- Presses a stack of three live bars and their insulators together from the front, and holds it in a short circuit.
- Datum: the seat is z = 0, the front of a 0.76 mm aramid sheet that lies on the front insulator; the middle bolt is x = y = 0.
- Seat: flat, 72 mm wide. The insulator is 108 mm wide over its drooping edges and ends at y = ±288.
- Five M8 bolts at y = 0, ±114.3 and ±228.6, their tips at z = 15.7. Each has an 18 mm washer and a 13 mm nut, tightened from the front with a socket.
- The top live bar lies 13.8 mm below the seat and runs on past one end of the insulator. This part is earthed: keep 25.4 mm from the bar, measured round the insulator's edge.
- An earthed cover lies at z = 18.8.
- Fault load: about 7.5 kN a bolt, spread along the stack between bolts.
- 2,000 a year, indoors.

Between bolts the clamp is a beam 114 mm long, and a flat strip would bow and leave the bars loose there. I bend 2.66 mm galvanised steel into a channel 54 mm wide and 14.5 mm high. The two legs make it about 35 times as stiff as a flat strip of the same width. They point forward, beside the nuts, and end 4.3 mm below the cover. Inside, 48.7 mm between the legs leaves room for washer and socket.

The length is 510 mm, not the insulator's 576. That leaves 33 mm of insulation beyond each end before the drop to the live bar. At full length only the drop of about 14 mm would separate them.

Five 9 mm holes clear the M8 bolts. The part is laser-cut with two bends, so it needs no tool of its own.

CAD program (OpenSCAD, mm):

```openscad
// Front clamp.

$fn = 96;

eps = 0.01;

// Evenly spaced places about a middle.
function spaced(count, pitch, middle = 0) =
    [for (i = [0 : count - 1]) middle + pitch * (i - (count - 1) / 2)];

GA12 = 2.66;
M8_CLEAR = 9;
POLE = 38.1;
STACK_BOLTS = [for (y = spaced(5, pitch = 3 * POLE)) [0, y]];
CLAMP_W = 54;
CLAMP_L = 510;
CLAMP_H = 14.5;

// A rectangle that stands on the x axis, with its two lower corners rounded.
module round_bottom(w, h, r) {
    hull() {
        for (side = [-1, 1])
            translate([side * (w / 2 - r), r]) circle(r);
        translate([-w / 2, r]) square([w, h - r]);
    }
}

// Sheet that is bent up along both sides; the inner bend radius is the sheet's thickness.
module clamp_channel() {
    rotate([90, 0, 0])
        linear_extrude(CLAMP_L, center = true)
            difference() {
                round_bottom(CLAMP_W, CLAMP_H, 2 * GA12);
                translate([0, GA12])
                    round_bottom(CLAMP_W - 2 * GA12, CLAMP_H - GA12 + eps, GA12);
            }
}

// Round holes along z.
module holes(start, end, points, d) {
    for (p = points)
        translate([p[0], p[1], start - eps])
            cylinder(h = end - start + 2 * eps, d = d);
}

difference() {
    clamp_channel();
    holes(0, GA12, STACK_BOLTS, M8_CLEAR);
}
```
